Three fingers of a prosthetic hand share one pull, and this part must give each the same tension whatever shape they grip. It swings 22° each way on a 3 mm dowel in a clevis 6.4 mm wide. Measured across the hand from that dowel, the middle finger's tendon arrives about 20 mm to one side, the ring finger's 2.5 mm to the same side and the little finger's 14 mm to the other, all from guides 24 to 31 mm above. The tendons are 1.2 mm braided cord. With a 10 kg bag on the fingers each pulls about 227 N. The hand is made 200 times a year.

Equal tension in three cords needs a 2 to 1 lever. Ring and little finger share one cord that runs round a pin on the short arm, 6.5 mm from the pivot, which puts the pin about midway between their guides. The middle finger's tendon is hitched to the long arm, at 13 mm. So 454 N × 6.5 mm balances 227 N × 13 mm.

That moment, 2.95 N m, bends the bar at its pivot. A section 6 mm thick and 6.6 mm high, less the 3.1 mm bore, sees about 76 MPa, which 7075 takes easily. It is milled from plate, with holes, outline and slots from one zero.

Each cord lies in a slot 2 mm wide, round a 3 mm pin pressed through both sides, so the pin is held at both ends. The slots' floors slant by 25°, which lets the cord lean toward its finger. Tumbling rounds every edge that a cord might touch.

The model, in build123d:

```python
"""Whippletree. The middle finger's tendon is hitched to the long arm; one cord runs from the ring finger round the short arm's pin to the little finger."""

import math
from build123d import *

RUN = 0.1  # a reamed bearing over its pin
METAL_PRESS = 0.02
HITCH_PIN = (3, 6)
HITCH_SLOT = 2
TREE_ARMS = (-6.5, 13)
TREE_HUB = 3.3
TREE_EAR = 2.5
TREE_SLOT = (25, 3)
TREE_PIN = (3, 14)


def turned(point, angle, about=(0, 0)):
    """A point of a plane, turned counter-clockwise."""
    u, v, a = point[0] - about[0], point[1] - about[1], math.radians(angle)
    return about[0] + u * math.cos(a) - v * math.sin(a), about[1] + u * math.sin(a) + v * math.cos(a)


def polar(radius, angle, about=(0, 0)):
    return turned((about[0] + radius, about[1]), angle, about)


def tree_outline():
    with BuildSketch() as outline:
        Circle(TREE_HUB)
        for arm in TREE_ARMS:
            flank = math.degrees(math.acos((TREE_HUB - TREE_EAR) / arm))
            with Locations((arm, 0)):
                Circle(TREE_EAR)
            corners = [polar(TREE_HUB, -flank), polar(TREE_EAR, -flank, (arm, 0)), polar(TREE_EAR, flank, (arm, 0)), polar(TREE_HUB, flank)]
            Polygon(*(corners if arm > 0 else corners[::-1]), align=None)
    return outline.sketch


def tree_slot(arm):
    """On the floor of the slot round a hitch pin; its x points out of the slot."""
    slant, floor = TREE_SLOT
    return Pos(arm, 0) * Rot(0, 0, slant if arm > 0 else 180 - slant) * Pos(-floor, 0)


with BuildPart() as tree:
    with BuildSketch():
        add(tree_outline())
        Circle((TREE_PIN[0] + RUN) / 2, mode=Mode.SUBTRACT)
        with Locations(*[(arm, 0) for arm in TREE_ARMS]):
            Circle((HITCH_PIN[0] - METAL_PRESS) / 2, mode=Mode.SUBTRACT)
    extrude(amount=HITCH_PIN[1] / 2, both=True)
    with Locations(*[tree_slot(arm) for arm in TREE_ARMS]):
        Box(10, 20, HITCH_SLOT, align=(Align.MIN, Align.CENTER, Align.CENTER), mode=Mode.SUBTRACT)

result = tree.part
```
